- Job: weather housing (IP54) under a firefighting drone, round batteries, metal frame and water line. It carries itself, the light shells above and small fittings.
- Datum: centre of the floor's underside; y astern, z up.
- Ends: covers 580 × 372 mm, inner faces at y = ±617, centred at z = 229, on a seal squeezed to 2 mm. M5 screws at x = ±273, z = 229 ± 150, and x = 0, z = 229 ± 176. A frame 511 mm wide and 307 mm high slides in here.
- Top: shell's underside at z = 460, same seal; M5 at x = 0, ±235, y = ±375. A tower 516 mm wide, from y = -273 to +335, passes down.
- Floor: 56 mm water inlet at the centre, in a rubber grommet for a 64 mm hole. Twenty metal spacers, 20 mm across and 3 mm high, at x = ±155 and ±200, y = ±450 ± 33, and at x = ±240, y = ±450. M8 bolts through the first sixteen clamp the landing legs' pads, below the floor, to the frame above it.
- Side facing +x: three 22 mm switches at z = 350, y = 340, 420, 500.
- Under the floor: camera and ranger at x = ±80, y = -320, each on M5 screws 18 mm fore and aft. Leads pass at their middles and at x = 150, y = -290, there in a rubber grommet for an 11 mm hole.
- 40 a year.

This is a large, lightly loaded shell with three big openings. At 40 a year I rotomould it in PA6 as one closed body with 3 mm walls, to match the spacers, and rout the openings afterwards.

- Nylon swells as it takes up moisture. The box is conditioned first and cut afterwards, so its holes are true in average air. One percent more or less water still moves nylon by about 0.25%, and 30 °C up or down by about 0.2% against the aluminium frame. Together that is 2.4 mm at the outermost spacers, 523 mm from the middle, where the holes as drawn leave 0.5 mm. The spacers' holes must be opened from 21 to 25 mm before the box is made.
- It measures 660 × 1,230 × 458 mm, which leaves 2 mm for the seals at top and ends. Inside, 69 mm remain on each side of the tower for leads. Edges are rounded to 38 mm.
- The end openings are 514 × 324 mm, which passes the frame with 1.5 mm at each side. The top opening is 530 × 710 mm. The screws stand outside the seals. As drawn, the top seal's long sides have no screw for 750 mm. Rotomoulded nylon strays from flat by about 0.3%, or 2.3 mm over that length, and the 3 mm seal is squeezed by only 1 mm, so rain can get in. Each long side needs three more rivet nuts, at x = ±279, y = 0 and ±190, and the shell needs holes to match.
- Cover screws go into closed rivet nuts in 7 mm holes, since 3 mm of nylon is too thin to thread.
- The floor's holes are 21 mm round the 20 mm spacers, so that bolts clamp metal and not nylon. The wall as drawn doesn't ensure this: rotomoulding strays by up to 20%, and a 3.6 mm floor stands 0.6 mm proud of the spacers. Inside, the floor must be routed down to 2.9 mm over 130 × 110 mm round each group of five, centred at x = ±195, y = ±450. That leaves a gap of 0.1 mm, or 0.6 mm where the floor comes out at 2.4 mm, so a bead of soft silicone must run round the edge of each leg's pad, under the floor, to keep splashes out. Two 8 mm holes take drains.

The model, in build123d:

```python
"""Box. Its sizes are those of nylon that has taken up the air's moisture.
The origin is the box's middle, 229 mm above the floor's underside. TUB_Z, BOX_TOP, BOX_Z, FLOOR_Z and the heights in SWITCH_AT
count from the ground, 300 mm below that underside."""

from build123d import *

CLEAR = {3: 3.4, 4: 4.5, 5: 5.5, 6: 6.6, 8: 9, 10: 11}
SIGNAL_D = 11
TUB_Z = 760
GASKET_GAP = 2
COVER_NUT_D = 7
WELL, WELL_CORNER = (530, 710), 15  # the way from box to body
TUB_SCREWS = [(x, y) for x in (-235, 0, 235) for y in (-375, 375)]
BOX_W, BOX_L, BOX_H, BOX_CORNER, BOX_T = 660, 1230, 458, 38, 3
BOX_TOP = TUB_Z - GASKET_GAP
BOX_Z, FLOOR_Z = BOX_TOP - BOX_H / 2, BOX_TOP - BOX_H
DOORWAY = (514, 324)
DOORWAY_CORNER = 30
PANEL_SCREWS = [(x, z) for x in (-273, 273) for z in (-150, 150)] + [(0, -176), (0, 176)]
INLET_HOLE_D, DRAIN_D, DRAINS = 64, 8, [(0, -540), (0, 540)]
SWITCH_D, SWITCH_AT = 22, [(420, 650), (340, 650), (500, 650)]  # stop button, arming key and master switch, on the side facing +x: y and height
RELEASE_LEAD_AT = (150, -290)  # the hose release's lead leaves the floor here
SENSOR_AT, SENSOR_EAR, SENSOR_HOLE_D = [(-80, -320), (80, -320)], 18, 8  # camera and ranger, under the floor
RAIL_X = 240
PAD_T, LEG_Y, SPACER_D = 6, 450, 20
LEG_TOP = Vector(RAIL_X, LEG_Y, FLOOR_Z - PAD_T)
PAD_BOLTS = [(x, y) for x in (155, 200) for y in (-33, 33)]


def bore(d, start, way, depth):
    return Solid.make_cylinder(d / 2, depth, Plane(start, z_dir=way))


def box_outside(wall=0):
    block = Solid.make_box(BOX_W - 2 * wall, BOX_L - 2 * wall, BOX_H - 2 * wall, Plane((wall - BOX_W / 2, wall - BOX_L / 2, wall - BOX_H / 2)))
    return block.fillet(BOX_CORNER - wall, block.edges())


QUARTERS = ((1, 1), (-1, 1), (-1, -1), (1, -1))
PAD_SPACERS = [*PAD_BOLTS, (LEG_TOP.X, 0)]  # at each bolt, and over the leg
LEG_SPACERS = [(i * x, j * LEG_Y + y) for i, j in QUARTERS for x, y in PAD_SPACERS]
SENSOR_SCREWS = [(x, y + k * SENSOR_EAR) for x, y in SENSOR_AT for k in (-1, 1)]
FLOOR_HOLES = [(INLET_HOLE_D, [(0, 0)]), (SPACER_D + 1, LEG_SPACERS), (DRAIN_D, DRAINS), (SIGNAL_D, [RELEASE_LEAD_AT]), (SENSOR_HOLE_D, SENSOR_AT), (CLEAR[5], SENSOR_SCREWS)]
BOX_HOLES = ([(d, (x, y, -BOX_H / 2), (0, 0, 1)) for d, places in FLOOR_HOLES for x, y in places]
             + [(COVER_NUT_D, (x, y, BOX_H / 2), (0, 0, -1)) for x, y in TUB_SCREWS]
             + [(COVER_NUT_D, (x, j * BOX_L / 2, z), (0, -j, 0)) for j in (-1, 1) for x, z in PANEL_SCREWS]
             + [(SWITCH_D + 0.5, (BOX_W / 2, y, z - BOX_Z), (-1, 0, 0)) for y, z in SWITCH_AT])

with BuildPart() as box:
    add(box_outside())
    add(box_outside(BOX_T), mode=Mode.SUBTRACT)
    with BuildSketch(Plane.XZ):
        RectangleRounded(*DOORWAY, DOORWAY_CORNER)
    extrude(amount=BOX_L, both=True, mode=Mode.SUBTRACT)
    with BuildSketch():
        RectangleRounded(*WELL, WELL_CORNER)
    extrude(amount=BOX_H, mode=Mode.SUBTRACT)
    add([bore(*hole, 2 * BOX_T) for hole in BOX_HOLES], mode=Mode.SUBTRACT)

result = box.part
```
